On top of a rover's camera head, users clamp lights and small sensors made for MIL-STD-1913 rails, up to 0.2 kg. The rail for them sits on a folded hood whose flat top is 18 mm wide, with two M4 threads 40 mm apart on the centre line. The clamps grip 45 degree flanks 21 mm apart and drop a cross bar into slots 5.25 mm wide and 3 mm deep at 10 mm pitch, and any slot must be free to take one. The head tilts from 45 degrees down to straight up, in dry surroundings. Quantity: 2,000 a year.

The flanks run the whole length, so an extruded 6063-T6 section gives them without machining. Only the cross slots and screw seats are milled. Anodising hardens the edges that clamps bite on.

The section is 21 mm wide and 8 high, on a foot 15.7 mm wide that stays on the hood's flat top. A length of 57 mm holds five slots, with almost 6 mm of metal beyond the last ones.

The screws mustn't cost the user a slot. At 40 mm apart they fall exactly in the two end slots. I sink their seats to 2.7 mm above the foot; an M4 button head then ends at 4.9 mm, just under the slot floor at 5, and a cross bar passes over it. The 9 mm counterbore leaves more than 3 mm of foot on each side.

Two M4 screws are far stronger than 0.2 kg needs, but they keep the rail from twisting when a clamp is tightened.

The part in build123d (millimetres):

```python
"""Accessory rail."""

from build123d import *

M4_CLEAR = 4.5
PIC_LENGTH = 57
PIC_HIGH = 8
PIC_PITCH = 10
PIC_SLOT = 5.25
PIC_DEPTH = 3
PIC_SECTION = [(7.85, 0), (7.85, 2.2), (10.5, 4.85), (10.5, 5.4), (7.9, PIC_HIGH)]
PIC_SCREWS, PIC_SPOT, PIC_SEAT = 40, 9, 2.7  # the button heads lie under the slots' floor
DOWN = (Align.CENTER, Align.CENTER, Align.MAX)


def either(points):
    """A half outline, closed by its mirror image in the second axis."""
    return [*points, *[(-a, b) for a, b in reversed(points) if a]]


def outline(points, corner=0):
    """A closed outline with all its corners rounded, as a face."""
    twice_area = sum(a * d - b * c for (a, b), (c, d) in zip(points, [*points[1:], points[0]]))
    face = Face(Wire.make_polygon(points if twice_area > 0 else points[::-1]))
    return face.fillet_2d(corner, face.vertices()) if corner else face


with BuildPart() as rail:
    extrude(Plane.YZ * outline(either(PIC_SECTION)), amount=PIC_LENGTH / 2, both=True)
    with Locations((0, 0, PIC_HIGH)):
        with GridLocations(PIC_PITCH, 0, 5, 1):
            Box(PIC_SLOT, 30, PIC_DEPTH, align=DOWN, mode=Mode.SUBTRACT)
        with GridLocations(PIC_SCREWS, 0, 2, 1):
            CounterBoreHole(M4_CLEAR / 2, PIC_SPOT / 2, PIC_HIGH - PIC_SEAT)

result = rail.part
```
